- Holds the flight battery on top of a small quadcopter, with a data logger of up to 20 g taped above it.
- Datum: the top plate's upper face, at the middle of the motors; x to the tail, mm.
- Battery: 45 × 18 × 14 mm (±0.5 wide, ±0.3 high), long edges rounded 1 mm, 25 g, pushed in from behind without tools. Its middle should lie near x = 3.
- Bought sponge pads, 6 × 9 × 3 mm, are available; three grip the battery with about 14 N.
- In a 1 m fall the battery pulls with 25 N. Another piece stops it ahead; nothing stops it behind.
- Plate: M2 threads at (-21, 0) and (15, 0), for wafer-head screws 5 mm long, with heads 4 mm wide and 0.7 mm high. Between them is an opening, 11.2 mm wide at x = 10 and narrowing to 8 mm at x = -16.5.
- The battery plug, 11 × 6 mm in its sleeve, is tied upright on the left.
- 300 a year.

Students change the battery, so it slides into a window 19 mm wide and 14.8 mm high. Pockets 1.5 mm deep hold the three pads, which leaves half their thickness to squeeze an 18 × 14 mm battery.

A fall beats the pads' 14 N by 11 N, so a catch rises 1.2 mm behind the battery. Its two leaves are 1 mm thick and about 15 mm long. Pressing it flat strains them by 1.5 × 1 × 1.2 / 15² = 0.8 %, which PA12 takes repeatedly. Sintering also makes window and catch in one piece, without a mould.

The screw heads lie in 0.8 mm recesses so that the battery slides over them. Three pegs locate the bracket in the plate's opening. The uprights are 3.3 mm thick, with ribs and a slot for the plug's tie. The block on top is hollow to save mass; it gives the logger a flat seat of only about 7 × 10 mm.

CAD program (CadQuery, mm):

```python
"""Battery bracket."""

import math
import cadquery as cq

M2_CLOSE = 2.3
HEAD_BORE = 4.4
LEAD_IN, PEG_D, PEG_H, PEG_HOLE = 0.3, 2.2, 1.2, 2.6  # the chamfer on a peg's tip, the peg, and twice the distance from its middle to the opening's edges
STACK_X = -3
ESC_PATTERN = 25.5
ESC_REACH = ESC_PATTERN / math.sqrt(2)
ESC_ENDS = [(STACK_X - ESC_REACH, 0), (STACK_X + ESC_REACH, 0)]
PLATE_RELIEF = [(-16.5, 4), (-11, 5.6), (10, 5.6)]  # under the bracket, whose three pegs find its edges
PACK_L = 45
TONGUE_T, TONGUE_D, TONGUE_SINK = 2.4, 7, 0.8
TONGUE_FRONT = [(-22, 3.3), (-14, 6), (-9.5, 7.2), (-6.5, 7.5), (-3.6, 8.3), (-1.9, 10.2), (-1.2, 12.8)]
TONGUE_REAR = [(7, 12.8), (8.6, 9.8), (10.5, 8.2)]
TONGUE_POCKET, TONGUE_SKIN = [(-13.4, 4.6), (-9, 5.8), (-2, 6.4), (6.8, 6.4)], 1.2
BRACKET_PEGS = [(PLATE_RELIEF[0][0] + PEG_HOLE / 2, 0), *[(PLATE_RELIEF[-1][0] - PEG_HOLE / 2, side * (PLATE_RELIEF[-1][1] - PEG_HOLE / 2)) for side in (-1, 1)]]
UPRIGHT_X, UPRIGHT_IN, UPRIGHT_OUT, PORTAL_R = (-1.2, 7), 9.5, 12.8, 1.2
WINDOW_X = sum(UPRIGHT_X) / 2
RIBS, RIB_OUT = [(4.2, 11), (11.8, 17.2)], 1
TIE_SLOT_AT, TIE_SLOT = (11, 15.2), (1.6, 3.2)
LINTEL_Z, LINTEL_T, BLOCK_W, BLOCK_TOP = 17.2, 1.8, 10.8, 26.2
GRIP, GRIP_SUNK, GRIP_PLAY, GRIP_Z = (6, 9, 3), 1.5, 0.2, 8
CATCH_ROOT, CATCH_ARM, CATCH_T, CATCH_BARB, CATCH_RAMP = TONGUE_REAR[-1][0], (4.1, 6.9), 1, 1.2, 2.6
CATCH_X = WINDOW_X + PACK_L / 2 + 0.5


def whole(half):
    """A half outline and its mirror image, as one loop."""
    return half + [(x, -y) for x, y in half[::-1] if y]


def bar(a, b, width):
    """A straight member with round ends, from a to b along x."""
    return cq.Workplane(origin=((a + b) / 2, 0, 0)).slot2D(b - a + width, width).extrude(TONGUE_T)


def grip_places():
    """The backs of the three pads in the bracket, z toward the pack."""
    sides = [cq.Plane((WINDOW_X, side * (UPRIGHT_IN + GRIP_SUNK), GRIP_Z), (1, 0, 0), (0, -side, 0)) for side in (-1, 1)]
    return [*sides, cq.Plane((WINDOW_X, 0, LINTEL_Z + GRIP_SUNK), (1, 0, 0), (0, 0, -1))]


(x0, x1), (inner, outer) = UPRIGHT_X, CATCH_ARM
shoulder, leaf = LINTEL_Z + LINTEL_T, TONGUE_T - CATCH_T

bracket = (
    cq.Workplane()
    .moveTo(*ESC_ENDS[0])
    .lineTo(*TONGUE_FRONT[0])
    .spline(TONGUE_FRONT[1:], includeCurrent=True)
    .lineTo(*TONGUE_REAR[0])
    .spline(TONGUE_REAR[1:], includeCurrent=True)
    .lineTo(CATCH_ROOT, 0)
    .close()
    .extrude(TONGUE_T)
    .mirror("XZ", union=True)
    .union(bar(CATCH_ROOT, ESC_ENDS[1][0], TONGUE_D))
    .union(cq.Workplane().moveTo(*ESC_ENDS[0]).circle(TONGUE_D / 2).extrude(TONGUE_T))
)

pocket = cq.Workplane().polyline(whole(TONGUE_POCKET)).close().extrude(TONGUE_T - TONGUE_SKIN).edges("|Z").fillet(1)
bracket = bracket.cut(pocket)

portal = (
    cq.Workplane("YZ", origin=(x0, 0, 0))
    .polyline([(y, z) for z, y in whole([(TONGUE_SKIN, UPRIGHT_OUT), (shoulder, UPRIGHT_OUT), (shoulder, BLOCK_W / 2), (BLOCK_TOP, BLOCK_W / 2)])])
    .close()
    .moveTo(0, (TONGUE_T + LINTEL_Z) / 2)
    .rect(2 * UPRIGHT_IN, LINTEL_Z - TONGUE_T)
    .extrude(x1 - x0)
    .edges("|X")
    .filter(lambda edge: LINTEL_Z - 0.1 < edge.Center().z < shoulder + 0.1)
    .fillet(PORTAL_R)
)
bracket = bracket.union(portal)
bracket = bracket.edges().filter(lambda edge: edge.Center().z > shoulder + 2 * PORTAL_R).fillet(0.5)

# the block is hollow from behind
bracket = bracket.cut(
    cq.Workplane(origin=(x0 + TONGUE_SKIN, 0, (shoulder + BLOCK_TOP) / 2 + 0.3))
    .box(x1 - x0 - TONGUE_SKIN, BLOCK_W - 2 * TONGUE_SKIN, BLOCK_TOP - shoulder - 3, centered=(False, True, True))
)

for low, high in RIBS:
    ribs = (
        cq.Workplane(origin=(0, 0, low))
        .pushPoints([(WINDOW_X, side * (UPRIGHT_IN + UPRIGHT_OUT) / 2) for side in (-1, 1)])
        .box(x1 - x0 + 2 * RIB_OUT, UPRIGHT_OUT - UPRIGHT_IN, high - low, centered=(True, True, False))
        .edges("#X")
        .filter(lambda edge: abs(edge.Center().y) < UPRIGHT_OUT - 0.1)
        .chamfer(RIB_OUT - 0.1)
    )
    bracket = bracket.union(ribs)

bracket = bracket.cut(
    cq.Workplane(origin=(0, 0, TIE_SLOT_AT[1]))
    .pushPoints([(WINDOW_X, side * TIE_SLOT_AT[0]) for side in (-1, 1)])
    .box(2 * (x1 - x0), *TIE_SLOT)
)
for place in grip_places():
    bracket = bracket.cut(cq.Workplane(place).box(GRIP[0] + GRIP_PLAY, GRIP[1] + GRIP_PLAY, GRIP[2], centered=(True, True, False)))

# the catch: two leaves beside the rear screw, joined by the barb
tip = CATCH_X + CATCH_RAMP
catch = (
    cq.Workplane("XZ")
    .polyline([(CATCH_ROOT - 1, leaf - 1), (CATCH_ROOT + 0.5, leaf), (tip, leaf + 0.2), (tip, TONGUE_T), (CATCH_X + 0.4, TONGUE_T + CATCH_BARB),
               (CATCH_X, TONGUE_T + CATCH_BARB), (CATCH_X, TONGUE_T), (CATCH_ROOT - 1, TONGUE_T)])
    .close()
    .extrude(outer, both=True)
    .cut(bar(0, CATCH_X - inner - 1, 2 * inner))
)
bracket = bracket.union(catch)

bracket = (
    bracket.copyWorkplane(cq.Workplane(origin=(0, 0, TONGUE_T)))
    .pushPoints(ESC_ENDS)
    .cboreHole(M2_CLOSE, HEAD_BORE, TONGUE_SINK, TONGUE_T)
)

pegs = cq.Workplane().pushPoints(BRACKET_PEGS).circle(PEG_D / 2).extrude(-PEG_H).faces("<Z").edges().chamfer(LEAD_IN)

result = bracket.union(pegs)
```
